On a servo-steered robot car this part carries a front wheel and swings it about a vertical kingpin. The datum is where kingpin and wheel axis cross. Above and below, fixed plates face each other at ±11 mm; the kingpin bushes between them have a 3.8 x 3.8 mm shank and a flange 0.6 mm thick, which needs 0.2 mm of play. The wheel's stub axle runs in two bearings: 8 x 12 x 3.5 starting 2.5 mm outboard, and 5 x 8 x 2.5 starting at 9 mm. From 12 mm outboard everything turns. Hexagon posts, 4.7 mm across flats, stand between the plates 7.5 mm inboard: one level with the wheel axis, one 10 mm behind it. The part's front swings 32° inboard and 25° outboard. Steering rods act on an M2.5 screw 23 mm ahead and 7.5 mm inboard, with ball joints above and below on the car's right, and one below on its left. A stalled servo puts 130 N there, and the wheel 50 N at 19.5 mm outboard. Each car has a left and a right, 6,000 pieces a year in all.

The shape is symmetrical about the axle's height, so one mould makes both sides and the piece is simply turned over. Glass-filled nylon, PA6-GF30, takes the pressed bearings and holds a thread.

A 16.4 mm barrel holds the bearings in seats 0.04 mm tight. Its inboard end, 3.2 mm from the kingpin's axis, clears the nearer post by 0.4 mm at full lock. Two bosses end at ±10.2 mm, which leaves room for the bush's flange and its play. Their holes are 3.77 mm, a press for the shanks.

The steering arm is 6.4 mm wide and 4 mm thick. Taken square to it, 130 N x 13.7 mm / 27.3 mm³ gives 65 MPa of sideways bending where the blend into the barrel begins. The ball's height adds to that, so a stall at lock has to be tested. At its tip the eye is 5 mm thick, with a 2.15 mm cored hole in which the screw forms its own thread.

The mould opens along the kingpin; a slide from each end forms the bearing seats.

CAD program (FreeCAD, mm):

```python
"""Knuckle. The same piece serves both sides, turned over.

z runs outboard along the wheel's axis, x forward; the kingpin lies along y.
"""

import math

import FreeCAD as App
import Part
from FreeCAD import Vector

KINGPIN_X = 41
BUSH_FLANGE_T = 0.6
BUSH_SHANK_D = 3.8
BUSH_PRESS = 0.03
MIDDLE_POST = 22
KNUCKLE_POST_X = 33.5
LARGE_BEARING, SMALL_BEARING = (8, 12, 3.5), (5, 8, 2.5)  # MR128 and MR85
LARGE_AT, SMALL_AT = 2.5, 9
KNUCKLE_PRESS = 0.04  # a light press; the stub's head and the shim keep the bearings in
KNUCKLE_IN, KNUCKLE_NECK, KNUCKLE_OUT = -3.2, 7.3, SMALL_AT + SMALL_BEARING[2]
KNUCKLE_R, KNUCKLE_NOSE_R = 8.2, 6.2
KNUCKLE_MOUTH_D, KNUCKLE_STEP_D, KNUCKLE_WEB_D = 12.2, 10.8, 7
KNUCKLE_PLAY = 0.2  # from each bush's flange to its plate
KNUCKLE_HALF = MIDDLE_POST / 2 - KNUCKLE_PLAY - BUSH_FLANGE_T
BOSS_W, BOSS_IN, BOSS_OUT, BOSS_R = 7.6, -3.1, 5.1, 3
ARM_FORWARD, ARM_IN, ARM_W, ARM_T = 23, KINGPIN_X - KNUCKLE_POST_X, 6.4, 4
ARM_ROOT, ARM_BLEND, ARM_EYE_T = (6.5, 5.5), 1.5, 5
ARM_PILOT = 2.15


def turned(corners):
    """A half section, radius and height, ready to revolve about z."""
    points = [Vector(r, 0, z) for r, z in corners]
    return Part.Face(Part.makePolygon(points + points[:1]))


def knuckle_bore():
    """Half section of the room for the MR128 and MR85 bearings and the stub axle between them."""
    large, small, seat = (LARGE_BEARING[1] - KNUCKLE_PRESS) / 2, (SMALL_BEARING[1] - KNUCKLE_PRESS) / 2, LARGE_AT + LARGE_BEARING[2]
    return [(0, KNUCKLE_IN), (KNUCKLE_MOUTH_D / 2 + 0.1, KNUCKLE_IN), (KNUCKLE_MOUTH_D / 2, LARGE_AT - 0.4), (large, LARGE_AT), (large, seat),
            (KNUCKLE_STEP_D / 2, seat), (KNUCKLE_STEP_D / 2 - 0.1, KNUCKLE_NECK - 0.5), (KNUCKLE_WEB_D / 2 + 0.1, KNUCKLE_NECK), (KNUCKLE_WEB_D / 2, SMALL_AT),
            (small, SMALL_AT), (small, KNUCKLE_OUT - 0.3), (small + 0.3, KNUCKLE_OUT), (0, KNUCKLE_OUT)]


def boss_section(y):
    """Outline of the kingpin bosses at y, with 1 degree of draft from the middle."""
    r = BOSS_R - abs(y) * math.tan(math.radians(1))
    x, low, high = BOSS_W / 2 - BOSS_R, BOSS_IN + BOSS_R, BOSS_OUT - BOSS_R
    arcs = []
    for cx, cz, start in [(x, high, 0), (-x, high, 90), (-x, low, 180), (x, low, 270)]:
        angles = [math.radians(start + turn) for turn in (0, 45, 90)]
        arcs.append([Vector(cx + r * math.cos(a), y, cz + r * math.sin(a)) for a in angles])
    edges = []
    for arc, following in zip(arcs, arcs[1:] + arcs[:1]):
        edges.append(Part.Arc(*arc).toShape())
        edges.append(Part.LineSegment(arc[2], following[0]).toShape())
    return Part.Wire(edges)


def arm_outline(root, tip):
    """Face of the steering arm from root to tip, with its foot inside the barrel."""
    half, side = ARM_W / 2, KNUCKLE_R - 0.4
    along = (tip - root).normalize()
    up = Vector(-along.z, 0, along.x)

    # centre of the blend between the barrel's side and the arm's inboard edge
    blend = root - up * (half + ARM_BLEND)
    blend = blend + along * ((side + ARM_BLEND - blend.x) / along.x)
    blend_mid = blend + (up - Vector(1, 0, 0)).normalize() * ARM_BLEND

    foot_in, foot_out = Vector(0, 0, KNUCKLE_IN), Vector(0, 0, KNUCKLE_NECK)
    corner = Vector(side, 0, KNUCKLE_IN)
    blend_start, blend_end = Vector(side, 0, blend.z), blend + up * ARM_BLEND
    neck = Vector(root.x - math.sqrt(half ** 2 - (KNUCKLE_NECK - root.z) ** 2), 0, KNUCKLE_NECK)
    curves = [
        Part.LineSegment(foot_in, corner),
        Part.LineSegment(corner, blend_start),
        Part.Arc(blend_start, blend_mid, blend_end),
        Part.LineSegment(blend_end, tip - up * half),
        Part.Arc(tip - up * half, tip + along * half, tip + up * half),
        Part.LineSegment(tip + up * half, root + up * half),
        Part.Arc(root + up * half, root + Vector(0, 0, half), neck),
        Part.LineSegment(neck, foot_out),
        Part.LineSegment(foot_out, foot_in),
    ]
    return Part.Face(Part.Wire([curve.toShape() for curve in curves]))


def across(radius, length, x, z):
    """A cylinder along y, centred on y = 0."""
    return Part.makeCylinder(radius, length, Vector(x, -length / 2, z), Vector(0, 1, 0))


barrel = [(0, KNUCKLE_IN), (KNUCKLE_R, KNUCKLE_IN), (KNUCKLE_R, KNUCKLE_NECK), (KNUCKLE_NOSE_R, KNUCKLE_OUT), (0, KNUCKLE_OUT)]
tip = Vector(ARM_FORWARD, 0, -ARM_IN)
knuckle = turned(barrel).revolve(Vector(0, 0, 0), Vector(0, 0, 1), 360)

# kingpin bosses
bosses = Part.makeLoft([boss_section(y) for y in (-KNUCKLE_HALF, 0, KNUCKLE_HALF)], True, True)

# steering arm, blended into the barrel
arm = arm_outline(Vector(ARM_ROOT[0], 0, ARM_ROOT[1]), tip)
arm = arm.translated(Vector(0, -ARM_T / 2, 0)).extrude(Vector(0, ARM_T, 0))

# eye for the link screw
eye = across(ARM_W / 2 - 0.2, ARM_EYE_T, tip.x, tip.z)

knuckle = knuckle.fuse(bosses).fuse(arm).fuse(eye).removeSplitter()

bore = turned(knuckle_bore()).revolve(Vector(0, 0, 0), Vector(0, 0, 1), 360)
seats = across((BUSH_SHANK_D - BUSH_PRESS) / 2, 2 * KNUCKLE_HALF + 2, 0, 0)  # seats of the kingpin bushes
pilot = across(ARM_PILOT / 2, ARM_EYE_T + 2, tip.x, tip.z)

result = knuckle.cut(bore).cut(seats).cut(pilot).removeSplitter()
Part.show(result)
```
